- One of a pair, back to back, that hangs a hoist from four wheels inside a crane's track.
- Datum: the plane between the pair, and the axles' centre line.
- Axles: two, 22.05 mm at their seats, 55 mm either side of the middle. Wheels are 50 mm in diameter; their inner faces are 6 mm from the datum plane.
- Track: roof 31.4 mm above the axles, underside 29 mm below at the 13 mm slot for the pair. The trolley must not kick up.
- Rubber stops at both ends must meet the plates, not the wheels.
- Hook pin: 20 mm, 116 mm below the axles; 36.5 mm is free between its head and its washer.
- Hoist hook: 22 mm thick, between the pair.
- Load: 3,120 N on the pin, shared by the pair.

The pair must be thin in the slot and wide at the hook. Two 5 mm plates make 10 mm in a 13 mm slot. Below the track each one steps out by 13 mm, which gives 26 mm for the hook and 36 mm outside, within the pin's grip.

S235 sheet, laser cut and bent, does this in two bends. The step slopes 30° from the vertical, long enough for the die. The load tries to pull it straight: 1,560 N × 13 mm over the full 172 mm width is about 28 MPa.

The top edge is 30 mm above the axles, 1.4 mm under the roof, so the trolley can't jump. The 172 mm length puts the ends 6 mm beyond the wheels, and they meet the stops first.

The axle holes are 22 mm for a press fit and the pin's is 20.25 mm. All are finished through both plates after welding, so that they line up.

The model, in build123d:

```python
"""Trolley plate."""

import math
from build123d import *

BASE_T = 20
MAST_L = 2418
TOP_T = 15
MAST_TOP = BASE_T + MAST_L + TOP_T
TUBE = 63.5
HEAD_GAP = 8
POST_L = 140
CHORD_UNDER = MAST_TOP + HEAD_GAP
TRACK_Z = CHORD_UNDER - POST_L - TUBE / 2
TRACK_T = 4
SLOPE = 2
TRACK_MID = (TUBE - TRACK_T) / 2  # from the axis to the middle of a wall
FALL = math.tan(math.radians(SLOPE))
TROLLEY_L = 172
PLATE_T, PLATE_TOP, PLATE_R = 5, 30, 8
JOGGLE, JOGGLE_ANGLE, JOGGLE_R = 13, 30, 5  # spreads the cheeks for the hook, and keeps it between the wheels
WHEELBASE = 110
WHEEL_D = 50
TYRE_W = 17
WHEEL_BEARING_W = 13
AXLE_HOLE = 22
AXLE_SHOULDER = 8
TYRE_GIVE = 0.03  # the tread flattens on the flange under load
WHEEL_Y = AXLE_SHOULDER + WHEEL_BEARING_W / 2
FLANGE_TOP = TRACK_Z - TRACK_MID + TRACK_T / 2 / math.cos(math.radians(SLOPE))
AXLE_Z = FLANGE_TOP - (TRACK_MID - WHEEL_Y + TYRE_W / 2) * FALL + WHEEL_D / 2 - TYRE_GIVE
UNDER = TRACK_Z - TUBE / 2 - AXLE_Z  # the track's underside at its walls; the slot's edges hang 0.8 lower
JOGGLE_Z, CHEEK_Z, HOOK_Z, NOSE_Z = UNDER - 8, UNDER - 50, UNDER - 88, UNDER - 110
NOSE_W = 40
HOOK_HOLE = 20.25
CHEEK_Y = JOGGLE + PLATE_T


def trolley_outline(stretch=0):
    """The plate seen from the side; in the flat, the cheek lies lower by stretch."""
    side = [(NOSE_W / 2, NOSE_Z - stretch), (TROLLEY_L / 2, CHEEK_Z - stretch), (TROLLEY_L / 2, PLATE_TOP)]
    with BuildSketch() as outline:
        Polygon(*side, *[(-x, z) for x, z in reversed(side)], align=None)
        fillet(outline.vertices(), PLATE_R)
    return outline.sketch


y, run = -PLATE_T / 2, JOGGLE / math.tan(math.radians(JOGGLE_ANGLE))
with BuildPart() as plate:
    with BuildSketch(Plane.YZ):
        with BuildLine():
            FilletPolyline((y, PLATE_TOP), (y, JOGGLE_Z), (y - JOGGLE, JOGGLE_Z - run), (y - JOGGLE, NOSE_Z), radius=JOGGLE_R + PLATE_T / 2)
        trace(line_width=PLATE_T)
    extrude(amount=TROLLEY_L, both=True)
    with BuildSketch(Plane.XZ):
        add(trolley_outline())
    extrude(amount=CHEEK_Y, mode=Mode.INTERSECT)
    with Locations(Plane.XZ):
        with GridLocations(WHEELBASE, 0, 2, 1):
            Hole(AXLE_HOLE / 2)
        with Locations((0, HOOK_Z)):
            Hole(HOOK_HOLE / 2)

result = plate.part
```
